- Holds a drone's satellite receiver, with its built-in compass, up under the lid.
- Datum: the body's axis, with z = 0 at the tops of two posts.
- Posts: M3 threads, 5.5 mm across flats, at x = ±27, y = -72.
- Receiver: a 42 mm puck, 10 mm high, 24 g, taped down with its centre at x = 0, y = -66.
- Lid: its inside is about 16 mm above the posts' tops at the puck's outer edge.
- Flight controller: its top is 14 mm below the posts' tops.
- The compass must not be disturbed, so nothing magnetic.
- Landings reach about 9 g. Dry, up to 60 °C under the lid.
- 200 a year.

The compass excludes steel, and the load is only 24 g at 9 g, or about 2 N. A flat plate of phenolic laminate does the job: it is neither magnetic nor conductive, stays stiff when warm, and can be routed without tooling.

It is 2 mm thick, so shelf and puck together take 12 of the 16 mm under the lid. The outline is a 42 mm disc under the puck, joined to an 11 mm wide bar that runs across both posts and ends 65 mm apart. The four corners where disc and bar meet are rounded by 3 mm. Two 3.4 mm holes take the screws, outside the puck's edge, so the shelf comes off with the receiver still taped on.

The part in build123d (millimetres):

```python
"""Shelf."""

from build123d import *

M3_CLEAR = 3.4
SHELF_POST = (27, -72)
SHELF_T = 2
GNSS_D = 42
GNSS_Y = -66
SHELF_POSTS = [(side * SHELF_POST[0], SHELF_POST[1]) for side in (-1, 1)]

with BuildPart() as shelf:
    with BuildSketch() as plan:
        with Locations((0, GNSS_Y)):
            Circle(GNSS_D / 2)
        with Locations((0, SHELF_POST[1])):
            SlotCenterToCenter(2 * SHELF_POST[0], 11)
        fillet(plan.vertices().filter_by(lambda v: 1 < abs(v.X) <= GNSS_D / 2 and v.Y < GNSS_Y - 0.1), 3)
        with Locations(*SHELF_POSTS):
            Circle(M3_CLEAR / 2, mode=Mode.SUBTRACT)
    extrude(amount=SHELF_T)

result = shelf.part
```
